On a robot's left side, a wheel arm swings 25° in two open half bearings, and this part closes them from above. Take y and z from the pivot axis, forward and up; x is the distance from the robot's centre plane. The arm's sleeve is 27.6 mm in diameter at x 82 and 28.2 at x 108.4, where the bearings are. Two screw bosses end at z 14.8, at x 83.5, y −23 and x 94, y 20. The arm carries a finger, x 100 to 110, which must be stopped at both ends: with its front at y 4.8, where it presses with up to 21 N, and with its back at y −5. A microswitch with holes at x 93.7 and 106.7, y −11.7, must feel the lower end. The 60 mm tyre, 14 wide, is centred at x 102, y −47.7, z −5, and should be walled off from the leads up to the deck at z 27.3. Inboard of the tyre and behind it, the chassis has a wall of its own up to z 14.8, which this part carries on. We need 100,000 a year.

Bearing, stop, switch mount and wheel guard meet in one place, so one moulding does all four. Glass-filled PA6 keeps the bearing round and the stop firm.

A 1.6 mm plate sits on the screw bosses. Two cheeks, 2.4 mm wide, reach down from it and close the bearings with 0.15 mm of play.

The finger passes through a notch in the plate's outboard edge, whose front and back faces are the two stops. The upper one bears on about 9.6 × 1.6 mm, so 21 N gives 1.4 MPa.

The switch stands on 1 mm pads behind the notch, on a peg at one hole and a screw at the other. A boss under the plate gives that screw its thread. Because notch and switch seat are in the same part, the finger presses the switch by about 1.5 mm at the lower stop, however the cap is fitted.

A wall round the tyre rises to 0.2 mm below the deck and keeps leads off the tread.

The part in build123d (millimetres):

```python
"""Left pivot cap, in its place in the robot.

The origin is on the floor under the robot's centre; x runs to its right, y forward and z up.
The pivot axis is at y 36, z 35. The cap is drawn for the right side, then mirrored to negative x.
"""

import math
from build123d import *

THIN = 1.6
DRAFT = 0.6
PILOT_D = 2.15
CLEAR_D = 3.0
BOSS_D = 5.6
PIVOT_Y, PIVOT_Z, CASE_X, DROP = 36.0, 35.0, 110.0, 25.0  # the drop in degrees, 20 at the wheel
SLEEVE_R = 14.1
CRADLES = (82.0, 108.4)
CRADLE_W = 2.4
FINGER_X, FINGER_Y, FINGER_LEAN = 100.0, (-1.5, 4.8), 13.0  # its back face, carried on to the pivot's height, and its front; degrees
CAP_Z, CAP_SCREWS = 49.8, [(83.5, 13.0), (94.0, 56.0)]
WHEEL_WELL, TYRE_WELL_X, TYRE_WELL_Y = (92.0, -43.7, 126.2, 30.0), 110.4, (14.0, 26.5)  # the opening; the tyre's own well, and its front above and below the arm's sleeve
DROP_SWITCH, DROP_HOLES, DROP_PLUNGER = (18.5, 6.5, 5.3), 13.0, (2.8, 7.2)  # D2HW size; the free plunger's tip, from between the holes
DROP_PRESS = 1.5
DROP_PAD = 1.0
WELL_Z = 62.1


def tan(degrees):
    return math.tan(math.radians(degrees))


def sleeve_r(x):
    return SLEEVE_R - (CASE_X - x) * tan(DRAFT)


CAP_TOP = CAP_Z + THIN
SWITCH_X, SWITCH_Z = FINGER_X + 0.2, CAP_TOP + DROP_PAD + DROP_SWITCH[2] / 2
FINGER_TILT = DROP - FINGER_LEAN


def finger_back(z):
    """Where the stop finger's back face is at full drop."""
    return PIVOT_Y + FINGER_Y[0] * math.cos(math.radians(FINGER_LEAN)) / math.cos(math.radians(FINGER_TILT)) - (z - PIVOT_Z) * tan(FINGER_TILT)


SWITCH_Y = finger_back(SWITCH_Z + 0.95) - DROP_PLUNGER[1] + DROP_PRESS  # its holes; the finger presses it at full drop
SWITCH_SCREW, SWITCH_PEG = ((SWITCH_X + way * DROP_HOLES / 2, SWITCH_Y) for way in (-1, 1))


def panel(x0, y0, x1, y1, radius=0.0, grow=0.0):
    """A rectangle between two corners, grown all round."""
    with BuildSketch() as sketch:
        with Locations(((x0 + x1) / 2, (y0 + y1) / 2)):
            size = abs(x1 - x0) + 2 * grow, abs(y1 - y0) + 2 * grow
            RectangleRounded(*size, radius + grow) if radius else Rectangle(*size)
    return sketch.sketch


def link(a, b, width):
    """A bar with round ends on two points."""
    with BuildSketch() as sketch:
        with Locations(((a[0] + b[0]) / 2, (a[1] + b[1]) / 2)):
            SlotCenterToCenter(math.dist(a, b), width, rotation=math.degrees(math.atan2(b[1] - a[1], b[0] - a[0])))
    return sketch.sketch


def pad(sketch, z0, z1, draft=DRAFT, mode=Mode.ADD):
    """Extrudes faces from z0 to z1; they narrow toward z1 by the draft."""
    faces = [face for item in (sketch if isinstance(sketch, list) else [sketch]) for face in item.faces()]
    prisms = [Solid.extrude(Pos(0, 0, z0) * face, (0, 0, z1 - z0)) for face in faces]
    if draft:
        neutral = Plane((0, 0, z0), z_dir=(0, 0, z1 - z0))
        prisms = [prism.draft([side for side in prism.faces() if abs(side.normal_at().Z) < 0.5], neutral, draft) for prism in prisms]
    return add(prisms, mode=mode)


def pocket(sketch, z0, z1, draft=DRAFT):
    return pad(sketch, z0, z1, draft, Mode.SUBTRACT)


def posts(points, d, z0, z1, draft=DRAFT, mode=Mode.ADD):
    """Round posts of diameter d at z1, widening toward z0 by the draft."""
    tip, root, height = d / 2, d / 2 + abs(z1 - z0) * tan(draft), abs(z1 - z0)
    with Locations(*((x, y, (z0 + z1) / 2) for x, y in points)):
        if not draft:
            return Cylinder(tip, height, mode=mode)
        return Cone(*((root, tip) if z1 > z0 else (tip, root)), height, mode=mode)


def holes(points, d, z0, z1, draft=0.0):
    return posts(points, d, z0, z1, draft, Mode.SUBTRACT)


def make_right_pivot_cap():
    x0, x1, back, front = CRADLES[0] - CRADLE_W / 2, CRADLES[1] + CRADLE_W / 2, PIVOT_Y - 16.3, PIVOT_Y + 16.3
    well = (WHEEL_WELL[0], WHEEL_WELL[1], TYRE_WELL_X, TYRE_WELL_Y[0])
    with BuildPart() as cap:
        with BuildSketch() as plate:
            add(panel(x0, back, x1, front))
            add([link(screw, (screw[0], PIVOT_Y), 8) for screw in CAP_SCREWS])
            add([panel(*well, 2, 1.9), panel(CAP_SCREWS[0][0], well[3] - 1, x1, PIVOT_Y)])
        pad(plate.sketch, CAP_Z, CAP_TOP, 0)
        pad(panel(*well, 2, 1.7), CAP_TOP, WELL_Z)  # carries the tyre's well on from the chassis up to the deck
        pocket(panel(*well, 2, 0.15), WELL_Z, CAP_Z)
        pad([panel(x - CRADLE_W / 2, back, x + CRADLE_W / 2, front) for x in CRADLES], CAP_Z, PIVOT_Z + 0.1)
        posts([SWITCH_SCREW], BOSS_D, CAP_Z, CAP_Z - 4.4)
        for x, play, width in (*((x, 0.15, CRADLE_W + 1) for x in CRADLES), (SWITCH_SCREW[0], 0.6, BOSS_D + 1)):
            with Locations(Plane.YZ.offset(x) * Pos(PIVOT_Y, PIVOT_Z)):
                Cylinder(sleeve_r(x) + play, width, mode=Mode.SUBTRACT)
        pocket(panel(FINGER_X - 0.5, finger_back(CAP_TOP), x1 + 1, PIVOT_Y + FINGER_Y[1]), CAP_TOP, PIVOT_Z, 0)
        posts([SWITCH_SCREW, SWITCH_PEG], BOSS_D - 0.4, CAP_TOP, CAP_TOP + DROP_PAD, 0)
        posts([SWITCH_PEG], 3.1, CAP_TOP + DROP_PAD, CAP_TOP + DROP_PAD + 2.5, 0)
        holes([SWITCH_SCREW], PILOT_D, PIVOT_Z, CAP_TOP + DROP_PAD)
        holes(CAP_SCREWS, CLEAR_D, CAP_Z, CAP_TOP)
    return cap.part


part = make_right_pivot_cap()

with BuildPart() as twin_part:
    add(part)
    mirror(about=Plane.YZ, mode=Mode.REPLACE)

result = twin_part.part
```
